We need a closing wall for the wing, just ahead of its control flap. It also carries the flap's three hinge lugs. Yearly need: 240.

Measure from the wall's inner end. The gap to close is 479 mm long. The ASA skins' inner faces are about 19 mm apart at the inner end and 12.5 at the outer one. Wing ribs meet the wall's front face at 102, 222 and 342 mm.

Each lug has a tenon 5 mm wide, 3 high and 1.5 long. The tenons start at 2, 222 and 472 mm, and their lower edges lie 10 mm under the wing's upper outer surface. The flap's pushrod is next to the middle lug and pushes or pulls it with up to 48 N, square to the wall. Sun heats the whole wing.

The skins are ASA, so the web is too: glued along both edges for 479 mm, it has to grow with them. I cut it by laser from 1.5 mm sheet, which equals the tenons' length, so they end flush with the front face and clear the ribs.

The outline follows the skins with a 0.1 mm glue line. Three mortises take the lugs with 0.1 mm of play on each side, so one cut sets all three lugs in line.

A 1.5 mm wall is soft against a push square to its face. The middle lug takes nearly all of the 48 N, and the rib at 222 mm stands behind one edge of its tenon and takes the push. A pull goes through the glue to that rib and to the skins.

I leave out lightening holes, because this wall also closes the wing.

The model, in OpenSCAD:

```openscad
// Hinge web. It closes the wing ahead of the elevon, and is mortised for the hinge lugs.
//
// x runs outboard, and the wall's inner end lies at x = 377.9; y points up, and z forward from the wall's rear face.

$fn = 96;

// x, y and z of the leading edge, y and z of the trailing edge, thickness, camber, reflex
SECTIONS = [
    [340, 327, 105, 681, 96, 42, 7, 0.58],
    [400, 368, 107, 713, 99.5, 40, 6, 0.52],
    [460, 409, 109, 746, 103, 38.5, 5.5, 0.5],
    [640, 533, 115.5, 845, 113, 34, 5, 0.5],
    [820, 657, 122, 944, 123, 29.5, 4.5, 0.5],
    [880, 698, 124.5, 975, 126.5, 28, 4, 0.5],
    [916, 719, 132.5, 985, 134.5, 26, 3.5, 0.5],
];  // reflex and wash-out trim the wing with level elevons at 18 m/s
ROOT_X = 185;
WINGLET_X = 880;
TRAILING_EDGE = 1.7;  // two skins thick
WING_WALL = 0.75;
BOND = 0.1;  // glue line between a skin and what it covers
WEB = 1.5;
FIT = 0.3;  // play of a printed seat, on the diameter
SHEET_PLAY = 0.1;
SPAR_ROOT = [ROOT_X, 379, 104];
SPAR_SWEEP = 31;
SPAR_RISE = 1.6;
ELEVON_START = 380;
ELEVON_LENGTH = 475;
ELEVON_AFT = 106;
ELEVON_GAP = 2;
ELEVON_JOINT = 220;  // bonded, to bring the halves within the printer's room
HINGE_SUNK = 2.5;
HINGE_WEB = 2.6;
LUG = 5;
LUG_TENON = [-7.5, -4.5];
UP = [0, 0, 1];
STEPS = 144;  // along the web's curved edges
eps = 0.01;

STATIONS = [for (i = [0 : len(SECTIONS) - 1])
    let (outer = SECTIONS[i], inner = SECTIONS[max(i - 1, 0)])
    outer[0] <= WINGLET_X ? outer[0]
        : WINGLET_X + norm([outer[0] - inner[0], outer[2] - inner[2], (outer[1] - inner[1]) / 4])];

function slope(i) =
    let (h = STATIONS[i] - STATIONS[i - 1], g = STATIONS[i + 1] - STATIONS[i])
    [for (j = [0 : len(SECTIONS[i]) - 1])
        let (p = SECTIONS[i - 1][j], q = SECTIONS[i][j], r = SECTIONS[i + 1][j])
        p != q && q != r ? ((q - p) / h * g + (r - q) / g * h) / (h + g) : 0];

// The section's sizes at a station, on a fair curve through the rows. Up to the winglet, the station is x.
function faired(station) =
    let (
        k = len([for (s = STATIONS) if (s <= station) s]) - 1,
        step = STATIONS[k + 1] - STATIONS[k],
        t = (station - STATIONS[k]) / step
    )
    (1 + 2 * t) * pow(1 - t, 2) * SECTIONS[k]
        + t * pow(1 - t, 2) * step * slope(k)
        + t * t * (3 - 2 * t) * SECTIONS[k + 1]
        + t * t * (t - 1) * step * slope(k + 1);

// The NACA four-digit thickness form, for a thickness of 1.
function half_thickness(t) =
    5 * (0.2969 * sqrt(t) - 0.126 * t - 0.3516 * pow(t, 2) + 0.2843 * pow(t, 3) - 0.1036 * pow(t, 4));

// z of the lower and the upper surface at a place of the plan.
function heights(x, y) =
    let (
        row = faired(x),
        t = max(0, min(1, (y - row[1]) / (row[3] - row[1]))),
        half = row[5] * half_thickness(t) + TRAILING_EDGE / 2 * t,
        reflexed = row[6] * 11.5 * t * (1 - t) * (row[7] - t),
        middle = row[2] + (row[4] - row[2]) * t + reflexed
    )
    [middle - half, middle + half];

// z of the floor and the ceiling inside a wall of that depth.
function inner_heights(x, y, depth) =
    let (here = heights(x, y), beside = heights(x + 0.05, y), behind = heights(x, y + 0.05))
    [for (i = [0, 1])
        let (slant = norm([beside[i] - here[i], behind[i] - here[i]]) / 0.05)
        here[i] + (i == 0 ? 1 : -1) * depth * norm([1, slant])];

// The spar's directions, laid on the floor, and the wing's own way outboard
PLAN_X = [cos(SPAR_SWEEP), sin(SPAR_SWEEP), 0];
PLAN_Y = [-sin(SPAR_SWEEP), cos(SPAR_SWEEP), 0];
WING_X = cos(SPAR_RISE) * PLAN_X + sin(SPAR_RISE) * UP;

function hinge_point(x) =
    let (p = SPAR_ROOT + x * WING_X + ELEVON_AFT * PLAN_Y)
    [p[0], p[1], heights(p[0], p[1])[1] - HINGE_SUNK];

HINGE_START = hinge_point(ELEVON_START);
HINGE_SPAN = hinge_point(ELEVON_START + ELEVON_LENGTH) - HINGE_START;
HINGE_WAY = HINGE_SPAN / norm(HINGE_SPAN);
HINGE_UP = cross(HINGE_WAY, PLAN_Y) / norm(cross(HINGE_WAY, PLAN_Y));

// A place x along the hinge and z above it, as seen on the web.
function on_web(x, z) =
    let (p = HINGE_START + x * HINGE_WAY + z * HINGE_UP)
    [(p - SPAR_ROOT) * PLAN_X, p[2]];

LUGS_AT = [0, ELEVON_JOINT + FIT, ELEVON_LENGTH - LUG];
BAY = [for (x = [-ELEVON_GAP, ELEVON_LENGTH + ELEVON_GAP]) round(on_web(x, 0)[0] * 10) / 10];
BAY_FRONT = ELEVON_AFT - HINGE_WEB;

// z of the floor and the ceiling for an upright plate that is glued between the skins, at a place along it.
function headroom(thickness, u, wall) =
    let (rooms = [for (z = [0, thickness])
        let (p = SPAR_ROOT + u * PLAN_X + (BAY_FRONT - z) * PLAN_Y)
        inner_heights(p[0], p[1], wall + BOND)])
    [max(rooms[0][0], rooms[1][0]), min(rooms[0][1], rooms[1][1])];

// The outline of such a plate.
module between_skins(thickness, start, end, wall) {
    places = [for (k = [0 : STEPS]) start + (end - start) * k / STEPS];
    rooms = [for (u = places) headroom(thickness, u, wall)];
    polygon(concat(
        [for (k = [0 : STEPS]) [places[k], rooms[k][0]]],
        [for (k = [STEPS : -1 : 0]) [places[k], rooms[k][1]]]
    ));
}

module mortise(x) {
    ends = [for (u = [0, LUG], z = LUG_TENON) on_web(x + u, z)];
    low = [for (i = [0, 1]) min([for (p = ends) p[i]]) - SHEET_PLAY];
    high = [for (i = [0, 1]) max([for (p = ends) p[i]]) + SHEET_PLAY];
    translate([low[0], low[1], -eps])
        cube([high[0] - low[0], high[1] - low[1], WEB + 2 * eps]);
}

difference() {
    linear_extrude(WEB)
        between_skins(WEB, BAY[0], BAY[1], WING_WALL);
    for (x = LUGS_AT)
        mortise(x);
}
```
